The chuck holds a 100 mm wafer (flat 32.5 mm long) by vacuum, 80 kPa below atmosphere, and closes a second vacuum chamber against the mask holder.

Heights are from its underside:
- It stands on a ball seat 70 mm across, with a spigot 11.97 x 2 mm and three M3 screws on an 11 mm radius. The ball's centre, 17 mm up, must lie in the wafer's underside.
- A 6 mm pin, 41 mm off centre, rises 2 mm and stops rotation; ±0.5° of tilt stays free.
- Two M5 hose elbows, 15 mm across corners, fit below, beside a 72 mm socket.
- At contact the holder's underside is 11.5 mm up, its bore 114 mm. The chuck shifts ±4 mm both ways, ±5 mm at the stops.
- The seal, 130 mm in mean diameter, has a foot 4.8 mm wide and is 7.3 mm tall; squeeze it 0.8 mm.

Contact draws 1,060 N. Daily isopropanol wipe; 120 a year.

The chuck is a stepped disc, turned from aluminium 6061. Hard anodising, 30 µm thick, resists wear from wafers and wiping.

**Top.** It lies 17 mm up, so tilting does not shift the wafer. It is 102 mm across: (114 - 102) / 2 = 6 mm of room exceeds the diagonal shift of 5.7 mm, though not the 7.1 mm at both stops, where it would touch.

**Wafer vacuum.** Three ring grooves, 2 mm wide, are joined by one straight slot. The outermost ends at 46 mm radius, because the wafer's flat comes within 47.3 mm of the centre. Its port, at 45 mm, also keeps the elbow clear of the socket.

**Chamber.** A 138 mm flange, 7 mm thick, carries the seal. The groove's floor is at 11.5 + 0.8 - 7.3 = 5 mm, and its 4 mm width grips the 4.8 mm foot. The second port opens inside the seal, at 57 mm radius.

**Underside.** A 12 mm recess centres the seat. Hard anodising grows outward by half its thickness and would close the recess to 12 - 2 x 0.015 = 11.97 mm, which leaves the spigot no clearance; so the recess and the threaded holes must be masked before anodising. The pin's hole, 7 mm wide and 3.5 mm deep, leaves room for tilt.

The model, in CadQuery:

```python
"""Chuck."""

from math import cos, radians, sin
import cadquery as cq


def polar(r, angle):
    return r * cos(radians(angle)), r * sin(radians(angle))


SEAT_HOLES = [polar(11, angle) for angle in (30, 150, 270)]
CHUCK_H = 17
CHUCK_GROOVES, CHUCK_PORT, CHAMBER_PORT, SEAT_PIN = (12, 30, 45), (45, 0), polar(57, 60), (-41, 0)


def make_chuck():
    """One port serves the grooves under the wafer, the other the chamber inside the seal."""
    bottom = cq.Workplane("XY")
    flange_top = cq.Workplane("XY", origin=(0, 0, 7))
    top = cq.Workplane("XY", origin=(0, 0, CHUCK_H))

    flange = bottom.circle(138 / 2).extrude(7).edges("<Z").chamfer(0.3)
    table = flange_top.circle(102 / 2).extrude(CHUCK_H - 7).edges(">Z").chamfer(0.3)
    p = flange.union(table)

    p = p.copyWorkplane(flange_top).circle(67).circle(63).cutBlind(-2)
    for r in CHUCK_GROOVES:
        p = p.copyWorkplane(top).circle(r + 1).circle(r - 1).cutBlind(-0.5)
    p = p.copyWorkplane(top).slot2D(2 * CHUCK_GROOVES[-1] + 1, 2).cutBlind(-0.5)

    # M5 for a push-in fitting
    p = p.copyWorkplane(bottom).pushPoints([CHUCK_PORT, CHAMBER_PORT]).circle(5 / 2).cutBlind(7)
    p = p.copyWorkplane(bottom).pushPoints([CHUCK_PORT]).circle(1.5 / 2).cutBlind(CHUCK_H)
    p = p.copyWorkplane(bottom).circle(12 / 2).cutBlind(2.5)
    p = p.copyWorkplane(bottom).pushPoints(SEAT_HOLES).circle(3 / 2).cutBlind(10)
    p = p.copyWorkplane(bottom).pushPoints([SEAT_PIN]).circle(7 / 2).cutBlind(3.5)
    return p


result = make_chuck()
```
